Design the shelf for 1.2 kg of electronics in a drone's dry nose bay; it sees 15 g forward at launch and 6 g downward in turns. When the parachute opens at top speed, the load reaches 17 g, first toward the nose, then downward. Distances run forward from the rear bulkhead, with left positive. The shelf rests on a 6 mm deep ledge at 0, and a 5 mm web at 374 has two slots, 24.2 x 4.5 mm, at ±44. The body is 175 mm wide inside at 0, 169 at 160 and 142 at 374.

M3 fixings (x; y):
- Circuit board: 23, 143; 1, 75.
- Autopilot: 168, 268; 16, 56.
- Main battery: 23, 185; -46.
- Spare battery: 199, 277; -46.
- Beacon: 202, 262; -14.
- Scoring unit: 279, 349; 32.
- Receiver: 283, 349; -24.

All screws go in from above. Build 50 a year.

Everything lies on one level and is screwed from above, so a flat plate is enough: 3 mm 6061-T6, laser cut, with 18 holes drilled and tapped M3. Threads in the plate avoid nuts underneath, where no hand reaches.

The outline follows the body: 172 mm wide at the rear, 168 at 160 mm and 136 at the front. Two 24 mm tabs enter the front web, and the rear edge lies on the ledge. At launch the bulkhead pushes squarely on that edge. When the parachute pulls from astern, the front edge bears on the web.

Five windows under the larger units save mass. The weakest section, beside the board and the main battery, keeps about 75 mm of width. The parachute's 17 g is the worst case, with a load of 200 N. Spread over 374 mm, it gives 9.4 N m and about 83 MPa, under a third of the alloy's yield of 276 MPa.

The part in CadQuery (millimetres):

```python
"""Avionics tray. X runs forward from the aircraft's tail: the brief's 0 is at X = 1836. The underside is at Z = 0."""

import cadquery as cq

NOSE_X = 2230
RING_HALF = 20
RING_WEB = 5
PLY = 6
TRAY_T = 3
AVIONICS_BULKHEAD_X = 1830
TRAY_HALF = 86
TRAY_NOSE_HALF = 68
TAB_W = 24
TAB_Y = 44


class Unit:
    def __init__(self, x, y, length, width, height):
        self.x, self.y = x, y
        self.length, self.width, self.height = length, width, height


SCORER, TERMINATOR, BEACON = Unit(2150, 32, 60, 44, 26), Unit(2152, -24, 56, 36, 18), Unit(2068, -14, 50, 22, 16)
MAIN_PACK, SPARE_PACK = Unit(1940, -46, 140, 45, 40), Unit(2074, -46, 56, 32, 20)
AUTOPILOT = Unit(2054, 36, 84, 56, 36)
ISOLATOR_PITCH = (100, 40)
BOARD = Unit(1919, 38, 130, 84, 1.6)
BOARD_PITCH = (120, 74)
EAR = 5


def ears(unit, reach=EAR):
    return [(unit.x + s * (unit.length / 2 + reach), unit.y) for s in (1, -1)]


def corners(unit, pitch):
    return [(unit.x + a * pitch[0] / 2, unit.y + b * pitch[1] / 2) for a in (1, -1) for b in (1, -1)]


STRAP_HOLE = 11
AVIONICS_SCREWS = [p for u in (SCORER, TERMINATOR, BEACON) for p in ears(u)]
STRAP_SCREWS = [p for u in (MAIN_PACK, SPARE_PACK) for p in ears(u, STRAP_HOLE)]
BOARD_SCREWS, ISOLATORS = corners(BOARD, BOARD_PITCH), corners(AUTOPILOT, ISOLATOR_PITCH)


def tray(rear, front, tabs, front_half, screws, windows):
    """A shelf between two frames; tabs: from and to of each pair."""
    shelf = (
        cq.Workplane("XY")
        .polyline([
            (rear, -TRAY_HALF), (rear + 160, 2 - TRAY_HALF), (front, -front_half),
            (front, front_half), (rear + 160, TRAY_HALF - 2), (rear, TRAY_HALF),
        ])
        .close()
        .extrude(TRAY_T)
    )
    for x0, x1 in tabs:
        shelf = shelf.union(
            cq.Workplane("XY")
            .pushPoints([((x0 + x1) / 2, s * TAB_Y) for s in (1, -1)])
            .rect(x1 - x0, TAB_W)
            .extrude(TRAY_T)
        )
    shelf = shelf.cut(cq.Workplane("XY").pushPoints(screws).circle(1.5).extrude(TRAY_T))  # tapped M3
    for x, y, length, width in windows:
        shelf = shelf.cut(
            cq.Workplane("XY")
            .center(x, y)
            .rect(length, width)
            .extrude(TRAY_T)
            .edges("|Z")
            .fillet(6)
        )
    return shelf


def under(*units):
    return [(u.x, u.y, u.length - 16, u.width - 14) for u in units]


rear, front = AVIONICS_BULKHEAD_X + PLY, NOSE_X - RING_HALF

result = tray(
    rear, front, [(front, front + RING_WEB - 0.5)], TRAY_NOSE_HALF,
    AVIONICS_SCREWS + STRAP_SCREWS + BOARD_SCREWS + ISOLATORS,
    under(MAIN_PACK, AUTOPILOT, SCORER, TERMINATOR) + [(BOARD.x, BOARD.y, BOARD.length - 30, BOARD.width - 20)],
)
```
